- Carries one finger of a three-jaw gripper and slides 4 mm radially. Heights run from the housing face, radii from the gripper's axis.
- Finger: seat 3 mm above the face; two M5 screws 12 mm apart; a 4 mm key midway, 2 mm deep, at radius 23.5 mm open and 19.5 mm closed.
- Guide in hard-anodised aluminium: neck 10 mm wide, foot space 16 mm wide from 4 to 9 mm below the face, open at radius 35 mm. The coating takes 0.025 mm of each width.
- Drive: a lever's round end, 4.92 mm across and 6 mm wide, under the key. Its centre lies 7.2 to 8.3 mm below the face.
- A flush cover, 1.9 mm thick, has a notch for the jaw starting at radius 8.2 mm.
- The other two jaws close in at 120°.
- Worst load: 570 N from the lever, resisted 30 mm above the seat.
- Greased, some dust. 1,500 a year.

The load tips the jaw, so I make the foot as long as the guide and the other jaws allow: 25.8 mm, from radius 7.7 to 33.5 mm when open. Its inner end steps down to 2.1 mm below the face and runs under the cover. The corners there are cut off to clear the other jaws.

The weak section lies between keyway and drive slot, where 4.8 mm of a 9.93 mm neck remains. In the worst case the inner end bears about 950 N up to 17 mm away, which gives about 440 MPa if the finger adds no stiffness. That calls for tempered 42CrMo4.

I mill it from square bar, induction harden the foot and grind the guide faces, leaving 0.07 mm of play before the housing is coated. Ramps of 0.6 mm at 10° end the sliding faces, so a tipped jaw rides on grease instead of a sharp edge. Full finger threads stop 6.5 mm down, just above the level of the drive slot.

The part in FreeCAD (millimetres):

```python
"""Jaw. X runs outward from the keyway's middle, and z = 0 is the body's face."""

from math import radians, tan

import FreeCAD as App
import Part
from FreeCAD import Vector

JAWS = 3
EDGE = 0.5  # chamfers along the finger's seat
BREAK = 0.3  # small chamfers
PLAY = 0.07
DRILL_POINT = 140
M5 = 5
M5_PITCH = 0.8
M5_DRILL = 4.2
RUN_OUT = 3  # pitches of drilled hole under a blind thread
MOUTH = 0.2  # countersink of a thread
GUIDE_NECK = 10
GUIDE_LIP = 4
GUIDE_DEPTH = 9
JAW_INNER, JAW_OUTER, PAD_HEIGHT = 13, 33.5, 3
KEY_AT, KEY_WIDTH, KEY_DEPTH, FINGER_PITCH = 23.5, 4, 2, 12  # for a 4 mm DIN 6885 key and two M5 finger screws
FINGER_THREAD = 6.5
NOSE_DEPTH = 2.1
NOSE_AT, NOSE_ANGLE = 7.7, 90 - 180 / JAWS  # closed, the jaws are 0.8 of travel short of meeting
JAW_NECK, JAW_FOOT = GUIDE_NECK - PLAY, 15.6
SOLE, SHOULDER = PLAY / 2 - GUIDE_DEPTH, -PLAY / 2 - GUIDE_LIP  # z of the foot's two sliding faces
RAMP, RAMP_ANGLE = 0.6, 10  # at both ends of these faces, so that a tipped jaw rides on its grease
DRIVE_SLOT, DRIVE_SLOT_DEPTH, DRIVE_SLOT_ROOT = 5, 3.8, 0.8  # takes the lever's head
UNDERCUT, UNDERCUT_HEIGHT = 0.2, 1.1  # grease way, and run-out for the grinding wheel between neck and foot


def point_length(d):
    """Length of a drill's cone."""
    return d / 2 / tan(radians(DRILL_POINT / 2))


def blind_hole(d, depth, drill, drill_depth, mouth=0.0):
    """A tapped or reamed hole from z = 0 downward, with the drilled hole under it and a chamfer at its mouth."""
    top = [(d / 2 + mouth, 0), (d / 2, -mouth)] if mouth else [(d / 2, 0)]
    profile = [(0, 0), *top, (d / 2, -depth), (drill / 2, -depth), (drill / 2, -drill_depth), (0, -drill_depth - point_length(drill)), (0, 0)]
    face = Part.Face(Part.makePolygon([Vector(x, 0, z) for x, z in profile]))
    return face.revolve(Vector(0, 0, 0), Vector(0, 0, 1), 360)


def m5_hole(depth):
    return blind_hole(M5, depth, M5_DRILL, depth + RUN_OUT * M5_PITCH, MOUTH)


def lengthwise(half):
    """A bar along the whole jaw, from the (y, z) points of its section's right half, bottom to top."""
    section = half + [(-y, z) for y, z in reversed(half)]
    points = [Vector(NOSE_AT - KEY_AT, y, z) for y, z in section]
    return Part.Face(Part.makePolygon(points + points[:1])).extrude(Vector(JAW_OUTER - NOSE_AT, 0, 0))


def crosswise(profile, width):
    """A bar across the jaw, from the (x, z) points of its profile."""
    points = [Vector(x, -width / 2, z) for x, z in profile]
    return Part.Face(Part.makePolygon(points + points[:1])).extrude(Vector(0, width, 0))


def ramped(length):
    """A wide slab between sole and shoulder, from the nose outward, with ramps at both ends."""
    start, end = NOSE_AT - KEY_AT, NOSE_AT - KEY_AT + length
    rise = RAMP * tan(radians(RAMP_ANGLE))
    return crosswise(
        [
            (start + RAMP, SOLE),
            (end - RAMP, SOLE),
            (end, SOLE + rise),
            (end, SHOULDER - rise),
            (end - RAMP, SHOULDER),
            (start + RAMP, SHOULDER),
            (start, SHOULDER - rise),
            (start, SOLE + rise),
        ],
        2 * JAW_OUTER,
    )


# Foot, with ramps at both ends of the sole and of each shoulder
foot = lengthwise([(JAW_FOOT / 2 - BREAK, SOLE), (JAW_FOOT / 2, SOLE + BREAK), (JAW_FOOT / 2, SHOULDER)])
foot = foot.common(ramped(JAW_OUTER - NOSE_AT))

# The foot's inner corners clear the next jaws, and lead it into its guide
for side in (1, -1):
    corner = Vector(NOSE_AT - KEY_AT, side * JAW_NECK / 2, 0)
    foot = foot.common(ramped(2 * JAW_OUTER).rotated(corner, Vector(0, 0, 1), -side * NOSE_ANGLE))

# Neck with chamfered pads, rooted in the foot
neck = lengthwise(
    [
        (JAW_NECK / 2 - UNDERCUT, SHOULDER - RAMP),
        (JAW_NECK / 2 - UNDERCUT, SHOULDER + UNDERCUT_HEIGHT),
        (JAW_NECK / 2, SHOULDER + UNDERCUT_HEIGHT),
        (JAW_NECK / 2, PAD_HEIGHT - EDGE),
        (JAW_NECK / 2 - EDGE, PAD_HEIGHT),
    ]
)
jaw = foot.fuse(neck).removeSplitter()
outer_edge = Vector(JAW_OUTER - KEY_AT, 0, PAD_HEIGHT)
jaw = jaw.makeChamfer(BREAK, [e for e in jaw.Edges if e.CenterOfMass.distanceToPoint(outer_edge) < 1e-4])

# Step under the cover, keyway, and drive slot with its lead-in
step = Part.makeBox(
    JAW_INNER - NOSE_AT, 2 * JAW_FOOT, NOSE_DEPTH + PAD_HEIGHT, Vector(NOSE_AT - KEY_AT, -JAW_FOOT, -NOSE_DEPTH)
)
keyway = Part.makeBox(KEY_WIDTH, 2 * JAW_FOOT, KEY_DEPTH, Vector(-KEY_WIDTH / 2, -JAW_FOOT, PAD_HEIGHT - KEY_DEPTH))
slot = crosswise(
    [
        (-DRIVE_SLOT / 2 - BREAK, SOLE),
        (DRIVE_SLOT / 2 + BREAK, SOLE),
        (DRIVE_SLOT / 2, SOLE + BREAK),
        (DRIVE_SLOT / 2, -DRIVE_SLOT_DEPTH),
        (-DRIVE_SLOT / 2, -DRIVE_SLOT_DEPTH),
        (-DRIVE_SLOT / 2, SOLE + BREAK),
    ],
    2 * JAW_FOOT,
)
roots = [e for e in slot.Edges if abs(e.CenterOfMass.z + DRIVE_SLOT_DEPTH) < 1e-4 and abs(e.CenterOfMass.x) > 1]
slot = slot.makeFillet(DRIVE_SLOT_ROOT, roots)
jaw = jaw.cut(step).cut(keyway).cut(slot)

# Threads for the finger
for x in (-FINGER_PITCH / 2, FINGER_PITCH / 2):
    jaw = jaw.cut(m5_hole(FINGER_THREAD).translated(Vector(x, 0, PAD_HEIGHT)))

result = jaw.removeSplitter()
Part.show(result)
```
